The last joint of a robot's wrist turns in one crossed-roller bearing. This housing holds the bearing under the wrist head. Datum: the head's lower face, measured toward the tool.

- Head: 84 mm recess, 4 mm deep, with a 73 mm bore in its floor; eight M4 threads on a 92 mm circle.
- Bearing: 50 × 80 × 13 mm. Its outer ring must be clamped against the recess floor.
- The tool flange turns inside, 63 mm across; a 63 × 72 × 4 mm lip seal runs on it. The tool face is at 42 mm.
- Zero mark: on the flange's side, at 38 mm and midway between two screws. The housing needs one in line with it.
- Stay within 104 mm across and 36 mm below the head.
- Loads at peak: 1 kN away from the head and 160 N·m of tilt.
- Old grease must leave near the tool end. Splashes outside.
- 3,000 a year.

Every working surface is round and on one axis, so the housing is turned, from 6061-T6 to keep the wrist light.

A spigot centres it in the head's recess. The 80 mm bearing bore ends on a shoulder 4 mm wide, where the bore drops to 72 mm for the seal. The bore is 12.8 mm deep for a 13 mm bearing, so the ring stands 0.2 mm proud and is clamped before the flange can touch the head. The 0.2 mm gap that stays between flange and head would let splashes in, so flange sealant fills it, all round the screw holes too.

The screws sit on 92 mm, outside an 89 mm barrel. Eight flutes of 9 mm give the heads and the key room and leave 4.8 mm of flange under each head. Plain round flutes would reach 50.5 mm from the axis, break through the 50 mm rim and leave sixteen sharp edges of 26° there, which can cut a hand. So each flute runs straight out through the rim at its full width, and the edges there stand at 85°. They are still broken by 0.3 mm in milling, which the model leaves out. The worst screw carries 1,000/8 + 4 × 160/(8 × 0.092) = 1 kN, modest for M4.

The flutes run 4 mm past the bearing shoulder, where only 1.5 mm of wall remains at eight places. A tapped M5 drain opens through the barrel.

CAD program (CadQuery, mm):

```python
"""J6 housing: it holds the bearing of the last joint, J6.

z = 0 is its tool end, 34 mm below the head's lower face, and z runs up toward the head.
HEAD_SEAT, J6_HOUSING_FROM and the bearing's levels are heights from the wrist's centre, 58 mm above that face.
"""

import math
import cadquery as cq

NIP = 0.2  # a clamped bearing ring stands so far proud of its seat; flange sealant fills the gap that this leaves under the head
PILOT_PLAY = 0.04  # comes off each spigot
CLEAR = {3: 3.4, 4: 4.5, 5: 5.5, 6: 6.6, 8: 9, 10: 11, 16: 18}
WRIST_BEARING = (50, 80, 13)
WRIST_SEAL = (63, 72, 4)
HEAD_SEAT = -58
J6_PILOT = 84
J6_PILOT_DEPTH = 4
J6_BEARING_TOP = HEAD_SEAT + J6_PILOT_DEPTH
J6_BEARING_LEVEL = J6_BEARING_TOP - WRIST_BEARING[2]
J6_HOUSING_FROM, J6_DRAIN, J6_DRAIN_SEAT = -92, (0, 16), -44

edge = 0.8
rim, flange = 89 / 2, 100 / 2
spigot = (J6_PILOT - PILOT_PLAY) / 2
seal, bearing = WRIST_SEAL[1] / 2, WRIST_BEARING[1] / 2
shoulder = J6_BEARING_LEVEL - J6_HOUSING_FROM
flange_top = 34 - NIP
top = flange_top + J6_PILOT_DEPTH

# (radius, z) up the outside and back down the bore, with each outer corner chamfered
body = (
    cq.Workplane("XZ")
    .polyline([
        (rim - edge, 0), (rim, edge), (rim, 25),
        (flange - edge, 25), (flange, 25 + edge),
        (flange, flange_top - edge), (flange - edge, flange_top),
        (spigot, flange_top), (spigot, top - edge), (spigot - edge, top),
        (bearing + edge, top), (bearing, top - edge), (bearing, shoulder),
        (seal + edge, shoulder), (seal, shoulder - edge),
        (seal, edge), (seal + edge, 0),
    ])
    .close()
    .revolve(360, (0, 0), (0, 1))
)

# Each flute is round behind its screw and runs straight out through the rim, where a round one would leave edges of 26 degrees.
flutes = cq.Workplane("XY").polarArray(49, 22.5, 360, 8).slot2D(15, 9).extrude(29)
screws = (
    cq.Workplane("XY", origin=(0, 0, 29))
    .polarArray(92 / 2, 22.5, 360, 8)
    .circle(CLEAR[4] / 2)
    .extrude(6)
)

# One of two dimples that stand in line across a joint when its axis is at zero, for mastering
zero_mark = (
    cq.Workplane("XZ", origin=(-40, 0, 0))
    .polyline([(0, 0), (1.25, 0), (1.25, 1), (0, 1 + 1.25 / math.tan(math.radians(59)))])
    .close()
    .revolve(360, (0, 0), (0, 1))
)

drain_seat = cq.Workplane("YZ", origin=(J6_DRAIN_SEAT - 1, *J6_DRAIN)).circle(11 / 2).extrude(1)
drain_plug = cq.Workplane("YZ", origin=(J6_DRAIN_SEAT, *J6_DRAIN)).circle(5 / 2).extrude(10)

result = body.cut(flutes).cut(screws).cut(zero_mark).cut(drain_seat).cut(drain_plug)
```
